A rectangular tube, 25 mm wide, 20 high and 2 thick, reaches out to the corner of a solar panel, where a hinge takes over. I need the fitting between them.

Datum: the hinge's middle, in the tube's mid-plane; x points outboard, y toward the panel's outer edge. The hinge axis runs along y, 34.5 mm below. The hinge's foot, 90 mm wide, lies on the fitting's lower face back to x = -62, and a latch leaf 50 mm wide on its upper face. Those faces must be 25 mm apart. Two M5 screws pass through all three at x = -45, y = ±16. The hinge needs the fitting's front edge at x = -12.

The tube's axis ends at x = -80, y = -15, and comes from inboard at 13.2° to x, from the -y side. Engine ignition bends the joint about the hinge axis with 130 N·m. Outside temperatures reach 100 °C either way. Two a year.

The tube arrives at an angle and the hinge wants two flat faces, which suits a piece milled from solid. It is 7075-T6, 25 mm thick, held in a vise, and painted.

The tube lies in a bed 25.3 mm wide, open below, and is bonded there over about 70 mm. Gluing leaves the thin tube without holes. The bed leaves a roof of 2.5 mm, which ties its two sides together. It stops 7 mm beyond the tube's end, and about 10 mm short of the hinge's foot.

The outline is as wide as the hinge in front, 90 mm, and tapers to 53 mm where the tube enters at x = -150. There about 13 mm of metal stands on each side of the bed. Those two walls alone give 2 x 13 x 25²/6 = 2,700 mm³, so 130 N·m makes 48 MPa.

Two 5.5 mm holes let the hinge's screws clamp foot, fitting and latch together.

The model, in build123d:

```python
"""Yoke end."""

import math
from build123d import *

CLEAR = {3: 3.4, 4: 4.5, 5: 5.5, 8: 9}
BED_BOND = 0.15
PANEL = 25  # thickness of the fitting, the same as the solar panel's
HINGE_GAP = 12  # hinge axis to the fitting's front edge, along x
FORK_Y = (36.2, 45)
HINGE_SCREW = (45, 16)
YOKE_L = 2020
PANEL_W = 1320
PANEL_HINGE_Y = PANEL_W / 2 - FORK_Y[1]
YOKE_TUBE = (25, 20, 2)
YOKE_SIDE = ((430, 245), (1940, 600))


def hinge_screws(x, side, ys):
    """The screws of the leaves that lie on that side of a hinge line at x."""
    return [(x + side * HINGE_SCREW[0], y + s * HINGE_SCREW[1]) for y in ys for s in (-1, 1)]


def mirrored(run):
    return [(x, -y) for x, y in run]


def along(run):
    """The place of a tube that runs from one point to the other."""
    (x0, y0), (x1, y1) = run
    return Pos((x0 + x1) / 2, (y0 + y1) / 2) * Rot(0, 0, math.degrees(math.atan2(y1 - y0, x1 - x0)))


def tube_beds(runs):
    """The beds, open below, in which the tubes are bonded."""
    with BuildSketch(Plane.XY.offset(YOKE_TUBE[1] / 2)) as beds:
        for run in runs:
            with Locations(along(run)):
                RectangleRounded(math.dist(*run) + 14, YOKE_TUBE[0] + 2 * BED_BOND, 6.5)
    return beds.sketch


side = 1
runs = [YOKE_SIDE]
inner = 58

beds, edge = tube_beds(runs).moved(Pos(-YOKE_L, -side * PANEL_HINGE_Y)), FORK_Y[1]
with BuildPart() as fitting:
    with BuildSketch():
        outline = [(-HINGE_GAP, edge), (-70, edge), (-150, -5), (-150, -inner), (-85, -inner), (-HINGE_GAP, -edge)]
        Polygon(*(outline if side > 0 else mirrored(outline)[::-1]), align=None)
    extrude(amount=PANEL / 2, both=True)
    extrude(beds, -PANEL, mode=Mode.SUBTRACT)
    with Locations(*hinge_screws(0, -1, [0])):
        Hole(CLEAR[5] / 2)

result = fitting.part
```
